A small drone is switched on by a finger on the spine of its body. This part carries the push from the outer skin to a switch on the circuit board inside.

- The switch has a square head, 2.4 x 2.4 and 3 high, with its top 42.5 above the ground. It travels 0.25.
- The skin's outer surface lies about 5 above that and slopes from roughly 48 to 47 toward the tail.
- The opening in the skin is a round-ended slot along the body, centred on the switch: 3.0 x 10.0 at height 45.1, flared below to a mouth at 44.6, and slightly wider above.
- The button goes onto the switch before the skin is lowered over it, and must not come out through the slot.
- A finger may press with 20 N.
- 100,000 a year.

The button is moulded in ABS and rides on the switch alone, so it needs no spring or hinge of its own. A socket underneath is 0.06 mm tighter than the switch's square head and grips it over 2.5 mm. The square also stops the button from turning in its slot. At 20 N the head sees about 20 / 5.8 = 3.5 MPa.

The visible part is 2.6 x 9.6, which leaves about 0.2 mm all round at the slot's narrow end. Its sides taper 1° upward, which helps it into the slot as the skin comes down and lets it leave the mould. The top follows the slope of the skin and stands about 0.75 proud, so a finger finds it and the 0.25 of travel doesn't sink it.

A 1 mm flange, wider than the slot by 0.9 on each side, keeps the button inside. It sits 0.6 below the slot's mouth, so it never rubs.

CAD program (CadQuery, mm):

```python
"""Power button. Pressed onto the switch's square head."""

import math
import cadquery as cq

RIB = 1.0
SEAM = 31.5  # the solid under the skin ends 2 below this height
ROOF = ((-91, 39.7, 11.6, 39.4, 14.1, 39.2, 38.3, 37),
        (-82, 42.5, 12, 42.1, 14.3, 41.9, 40.5, 38.7),
        (-72, 45, 12.4, 44.5, 14.6, 44.2, 42.4, 40),
        (-50, 48.9, 13, 48.2, 16.4, 46.1, 44.5, 41.4),
        (-28, 50.8, 13, 50, 18.4, 45.4, 45, 42),
        (-6, 51, 12, 50.2, 18.5, 44.3, 44, 41.5),
        (16, 50.2, 10.8, 49.5, 17.1, 43.8, 43, 40.6),
        (38, 48.4, 9.8, 47.8, 14.8, 43.7, 42.6, 40.4),
        (60, 44.6, 8.6, 44.1, 11.9, 42, 40.8, 39))
DECK_X = (25, 35)
SPINE_BLEND = 1.6
BOARD_T = 1
FLIGHT_Z = 34.2
FLIGHT_TOP = FLIGHT_Z + BOARD_T
BUTTON_Y, BUTTON_SIZE, BUTTON_GUIDE, BUTTON_PROUD = 43, (2.6, 9.6), 44.6, 0.7
BUTTON_FLANGE = BUTTON_GUIDE - 0.6
SWITCH_H = 7.3
SWITCH_HEAD = (2.4, 3)


def tan(degrees):
    return math.tan(math.radians(degrees))


def roof(inset):
    """The drone's body under its outer skin, as a solid from nose to tail; a negative inset raises its surface."""
    line, arc = cq.Edge.makeLine, cq.Edge.makeThreePointArc
    sections = []
    for y, crown, x1, z1, x2, z2, z3, z4 in ROOF:
        at = lambda side, x, z: cq.Vector(side * x, y, z - 1.08 * inset)
        x1, x2 = x1 - 0.45 * inset, x2 - 0.45 * inset
        brow = lambda side: at(side, x1 - SPINE_BLEND, crown - (crown - z1) * (1 - SPINE_BLEND / x1)**2)
        edges = [arc(brow(-1), at(1, 0, crown), brow(1))]
        for side in (1, -1):
            corner, foot, brim = at(side, x1, z1), at(side, x2, z2), at(side, DECK_X[1], z4)
            base = cq.Vector(side * DECK_X[1], y, SEAM - 2)
            flank = corner + (foot - corner).normalized() * SPINE_BLEND
            edges += [arc(brow(side), (brow(side) + corner * 2 + flank) * 0.25, flank), line(flank, foot),
                      arc(foot, at(side, DECK_X[0], z3), brim), line(brim, base)]
        edges.append(line(base, cq.Vector(DECK_X[1], y, SEAM - 2)))
        sections.append(cq.Wire.assembleEdges(edges))
    return cq.Workplane(obj=cq.Solid.makeLoft(sections))


def button_plane(z):
    return cq.Workplane("XY", origin=(0, BUTTON_Y, z))


def button_outline(grow, z):
    return button_plane(z).slot2D(BUTTON_SIZE[1] + 2 * grow, BUTTON_SIZE[0] + 2 * grow, 90)


side, high = SWITCH_HEAD
seat = FLIGHT_TOP + SWITCH_H
post_top, post_end = BUTTON_FLANGE - RIB, seat - high + 0.5
post_side = side + 2 * 1.1
post_tip = post_side - 2 * (post_top - post_end) * tan(1)

flange = button_outline(1.1, BUTTON_FLANGE).extrude(-RIB)
post = (
    button_plane(post_top)
    .rect(post_side, post_side)
    .workplane(offset=post_end - post_top)
    .rect(post_tip, post_tip)
    .loft(ruled=True)
)
socket = button_plane(seat).rect(side - 2 * 0.03, side - 2 * 0.03).extrude(-high)

result = (
    button_outline(0, BUTTON_FLANGE)
    .extrude(6, taper=1)
    .intersect(roof(-BUTTON_PROUD))
    .union(flange)
    .union(post)
    .cut(socket)
)
```
